A robot's column must turn 187° each way before it meets a hard stop. A lug on the fixed base therefore pushes a loose slide, carried under the column, against one of two pads. Design the slide. Radii are from the turning axis, angles from the slide's middle position.

- Lug: radius 166 to 178 mm, 32° wide, 50 mm high. It stands opposite the slide at mid-range.
- Pads: at ±56°, centred on 205 mm radius.
- The slide rests on a flat guide with a slot 16.4 mm wide at 205 mm radius, and hangs in it by two shoulder screws, 16 mm across the shoulder, with M12 threads 18 mm long, at ±18°.
- Near the pads the column backs it from outside at 229 mm radius.
- Room: 53 mm high above the guide, and nothing inside 164 mm radius.
- Worst push from the lug: 86 kN.
- 1,200 a year, in some dust.

The angles settle the shape. The column turns 180° less the lug's 16° and half the tooth, plus the slide's travel, which is 56° less half the body. For 187° the two halves must add up to 33°. The tooth gets 8° and the body 25°, which leaves 31° of travel.

The piece is flame-cut from 50 mm C45 plate, as high as the lug. The body spans 183 to 227 mm radius, 2 mm inside the column's backing. It has to lean there under load and spare its screws. In a slot 16.4 mm wide they have 0.2 mm of play, so they would meet its edge 1.8 mm too soon and take the outward push, about 47 kN, which would bend or break them. The guide's designer is therefore asked to open the slot by 3 mm on its outer side, to 19.4 mm wide. The slide then reaches the backing with 1.2 mm of play to spare, and the screws' 24 mm heads still span the slot. On its way the slide can then lie out at 230 mm radius, where it would catch on the end of the column's backing and stop the column short of 187°. So the column's designer is asked to slope back the end of each backing that the slide meets first, by 3 mm over 25 mm. The slide relies on both changes, and its own shape suits them. Neither is made yet, and the slide must not be fitted before both are. The tooth reaches in to 166 mm.

At the tooth's root, about 51 × 50 mm, 86 kN gives 34 MPa in shear and 44 MPa in bending. Pressure on the flank is higher, about 190 MPa, and about 245 MPa once the slide has moved out 2 mm to the backing and only 7 mm of flank meets the lug. Mild steel would yield there, so it is C45. Upright edges are rounded to 3 mm, which also eases the tooth's root. Two blind M12 threads from below take the shoulder screws. It is zinc plated.

The model, in build123d:

```python
"""Trailing stop."""

import math
from collections import defaultdict, namedtuple
from build123d import *

STOCK = 3  # on cast faces that are machined
LEAD_IN = 0.5
FLAT_R = 10
DRILL_POINT = 0.3
RAMP, RAMP_ANGLE = 2, 30  # lead-in of a bore that an O-ring enters
RAMP_FLARE = 2 * RAMP * math.tan(math.radians(RAMP_ANGLE))  # on the diameter; the rings stand out by 1
PITCH = {3: 0.5, 4: 0.7, 5: 0.8, 6: 1, 8: 1.25, 10: 1.5, 12: 1.75, 14: 1.5, 16: 2, 20: 2.5}
STOP_R = 205
STOP_T = 50
STOP_PIN_ANGLE = 18
STOP_THREAD = (12, 18)
TRAILER = (183, 227, 25)
TRAILER_TOOTH = (166, 190, 8)


def polar(r, angle):
    return r * math.cos(math.radians(angle)), r * math.sin(math.radians(angle))


def behind(plane, depth):
    """The other side of a wall of that thickness."""
    return Plane(plane.origin - plane.z_dir * depth, plane.x_dir, -plane.z_dir)


CENTRE = [(0, 0)]
CUT = Mode.SUBTRACT
Feature = namedtuple("Feature", "name kind plane d depth spots raw ramp", defaults=(0, CENTRE, 0, False))


def block(w, h, z0, z1, plane=Plane.XY, spots=CENTRE, r=0, mode=Mode.ADD, taper=0):
    with BuildSketch(plane.offset(z0)) as outline:
        with Locations(*spots):
            RectangleRounded(w, h, r) if r else Rectangle(w, h)
    extrude(outline.sketch, z1 - z0, taper=taper, mode=mode)


def turned(profile, plane=Plane.XY, mode=Mode.ADD):
    """Revolves (diameter, height) points about the plane's normal."""
    with BuildSketch(Plane(plane.origin, plane.x_dir, -plane.y_dir)) as half:
        Polygon(*[(d / 2, z) for d, z in profile], align=None)
    revolve(half.sketch, Axis(plane.origin, plane.z_dir), mode=mode)


def sector(r0, r1, half):
    with BuildSketch(mode=Mode.PRIVATE) as outline:
        Circle(r1)
        Circle(r0, mode=CUT)
        Polygon((0, 0), *[polar(2 * r1, a) for a in (-half, -half / 2, 0, half / 2, half)], align=None, mode=Mode.INTERSECT)
    return outline.sketch


def machine(features, in_jig=False):
    """Cuts faces, bores and holes. A thread is drawn at its major diameter, with the tap drill's hole below; a plain hole that is made in a jig ends in the drill's point."""
    cutters = []
    for f in features:
        if f.kind == "flat":
            block(*f.d, 0, 2 * STOCK, f.plane, r=FLAT_R, mode=CUT)
            continue
        if f.kind == "face":
            profile = [(f.d, f.depth or 2 * STOCK), (f.d, 0)]
        elif f.kind == "tap":
            profile = [(f.d, 1), (f.d, -f.depth), (f.d - PITCH[f.d], -f.depth), (f.d - PITCH[f.d], -f.depth - 2 * PITCH[f.d])]
        elif f.ramp:
            profile = [(f.d + RAMP_FLARE, 0), (f.d, -RAMP), (f.d, -f.depth)]
        elif f.kind == "bore":
            profile = [(f.d + 2 * LEAD_IN, 0), (f.d, -LEAD_IN), (f.d, -f.depth)]
        else:
            profile = [(f.d, 1), (f.d, -f.depth)]
        with BuildPart() as cutter:
            turned([(0, profile[0][1]), *profile, (0, profile[-1][1] - DRILL_POINT * f.d * (in_jig and f.kind in ("drill", "ream")))])
        cutters.append([f.plane.location * Pos(*spot) * cutter.part for spot in f.spots])
    passes, taken = defaultdict(list), []  # features that stand apart are cut together
    for group in cutters:
        boxes = [cutter.bounding_box() for cutter in group]
        turn = max((k + 1 for k, other in taken if any(box.overlaps(other, 1) for box in boxes)), default=0)
        passes[turn] += group
        taken += [(turn, box) for box in boxes]
    for group in passes.values():
        add(group, mode=CUT, clean=False)


STOP_PINS = [polar(STOP_R, s * STOP_PIN_ANGLE) for s in (-1, 1)]
TRAILER_FEATURES = [Feature("shoulder screws", "tap", behind(Plane.XY, 0), STOP_THREAD[0], STOP_THREAD[1] + 4, STOP_PINS)]

with BuildPart() as stop:
    for outline in (TRAILER, TRAILER_TOOTH):
        extrude(sector(*outline), STOP_T)
    fillet(stop.edges().filter_by(Axis.Z), 3)
    machine(TRAILER_FEATURES, in_jig=True)

result = stop.part
```
